- Where it sits: between an end post of a gantry's bridge and the elastic buffer that stops the carriage.
- Post: a plate 19.05 mm thick with a 13.5 mm hole. The screw comes through it from behind.
- Buffer: a steel-backed block with an M12 thread 20 mm deep in its back; 76 mm across at one end of the bridge, 72 mm at the other.
- At one end, a plate of the carriage runs 65.3 mm ahead of the face that meets the buffer. It must not touch the post, even if the buffer is crushed flat.
- Carriage: 353 kg at 0.73 m/s. The buffer passes on about 6.5 kN.
- 48 a year.

The length follows from the carriage plate that runs 65.3 mm ahead of the struck face. At 78 mm the spacer alone keeps that plate 12.7 mm off the post, whatever the buffer does.

A piece of 69.85 mm round S235 bar, sawn square, backs nearly the whole buffer plate, so an off-centre hit doesn't tip it. A tube would save weight that nobody needs saved here, and its ends would give the small screw less to clamp. The stress is only 6,500 / 3,690 = 1.8 MPa.

One 13.5 mm hole runs through for the M12 screw. Post and spacer together are 97 mm thick, so a stock 110 mm screw enters the buffer by 13 mm, a little over its diameter. Sawing, drilling and paint are all it takes.

CAD program (CadQuery, mm):

```python
"""Buffer spacer."""

import cadquery as cq

CLEAR = {3: 3.4, 4: 4.5, 5: 5.5, 6: 6.6, 8: 9, 10: 11, 12: 13.5, 16: 17.5, 20: 22, 24: 26}

SPACER = (69.85, 78)

result = (
    cq.Workplane("XY")
    .circle(SPACER[0] / 2)
    .circle(CLEAR[12] / 2)
    .extrude(SPACER[1])
)
```
